We need a loose piece for the floor of a hand pump's cylinder. It has three jobs: seat the return spring, stop the piston, and limit the inlet ball's lift. Take the floor as zero, up positive.

The cylinder's bore is 21.95 mm. The floor is a ledge with a 19.2 mm opening, below which a cone narrows to an 11 mm valve room. The glass ball there is 8 mm, rests with its centre at −18.3 and may lift 3.5 mm. Oil comes up through this piece and must get out into the cylinder.

The spring is 19 mm outside and 16.4 inside, and presses with 10.5 to 39 N. The piston's flat underside must stop at 38.5. It has a 9.5 mm hole, and behind it stands a tube of 10.4 mm bore and 12.2 mm outside. The stop takes 80 N. Oil and cleaner; 500,000 a year.

All three jobs fit one PP moulding, held down by the spring. Its rim is 20.9 mm across and 1.6 thick, and rests on the ledge. Pressed with 80 N, the rim bends with about 80 × 2.1 / (π × 15.8 × 1.6² / 6) = 8 MPa.

A 15.8 mm shoulder centres the coil. Above it the wall leans in to a 12.6 mm column that passes inside the spring and ends at 38.5. The column's end ring, 10.5 to 12.1 mm, lands where the tube backs the piston.

Four windows, each 55° wide, let the oil out between 5 and 12.5 mm. As the wall there is a cone, core and cavity can meet in the windows and the mould needs no slides. The four legs left between them have 16.7 mm², so 80 N gives 4.8 MPa.

A 2 mm needle hangs from the closed deck to −10.8, where it meets the top of the lifted ball.

The part in CadQuery (millimetres):

```python
"""Bottom insert. It stands on the cylinder's floor at z = 0; the levels named _z count from a zero 114.5 mm above that floor."""

from math import sqrt
import cadquery as cq

stroke = 78
wall, blend = 1.2, 0.3
seat_z = -133
bore_d = 22
floor_z = -114.5
valve_bore_d, inlet_d, inlet_ball_d = 11, 5.2, 8
ball_lift = 3.5
web_z = 2
guide_d, guide_h, deck_h, cup_d = 15.8, 5, 12.5, 12.6
needle_d, windows, window_angle = 2, 4, 55
rim_d, rim_t = 20.9, 1.6  # the rim carries the bottom stop, and leaves room for the gate's stub in the bore
inlet_seat_z = seat_z - (valve_bore_d - inlet_d) / 2
inlet_ball_z = inlet_seat_z - inlet_d / 2 + inlet_ball_d / sqrt(2)


def turned(*points, angle=360):
    """A body of revolution about z, from points (diameter, height) or (diameter, height, corner radius)."""
    outline = [(p[0] / 2, p[1]) for p in points]
    profile = cq.Sketch().polygon(outline + outline[:1])
    for d, z, radius in (p for p in points if len(p) == 3):
        profile = profile.reset().vertices(cq.selectors.NearestToPointSelector((d / 2, z, 0))).fillet(radius)
    return cq.Workplane("XZ").placeSketch(profile.reset()).revolve(angle, (0, 0, 0), (0, 1, 0))


top, tip = web_z - stroke - floor_z, inlet_ball_z + inlet_ball_d / 2 + ball_lift - floor_z
ring_d = guide_d - 2 * wall
insert = turned((0, tip), (needle_d, tip), (needle_d + 0.4, deck_h, blend), (cup_d - 2 * wall, deck_h), (ring_d, guide_h), (ring_d + 0.2, 0),
                (rim_d, 0), (rim_d, rim_t), (guide_d, rim_t, blend), (guide_d - 0.1, guide_h), (cup_d, deck_h), (cup_d - 0.5, top),
                (cup_d - 2 * wall + 0.3, top), (cup_d - 2 * wall - 0.2, deck_h + wall, 2 * blend), (0, deck_h + wall))
window = turned((cup_d / 2, guide_h), (bore_d, guide_h), (bore_d, deck_h), (cup_d / 2, deck_h), angle=window_angle)
for i in range(windows):
    insert = insert.cut(window.rotate((0, 0, 0), (0, 0, 1), i * 360 / windows))

result = insert
```
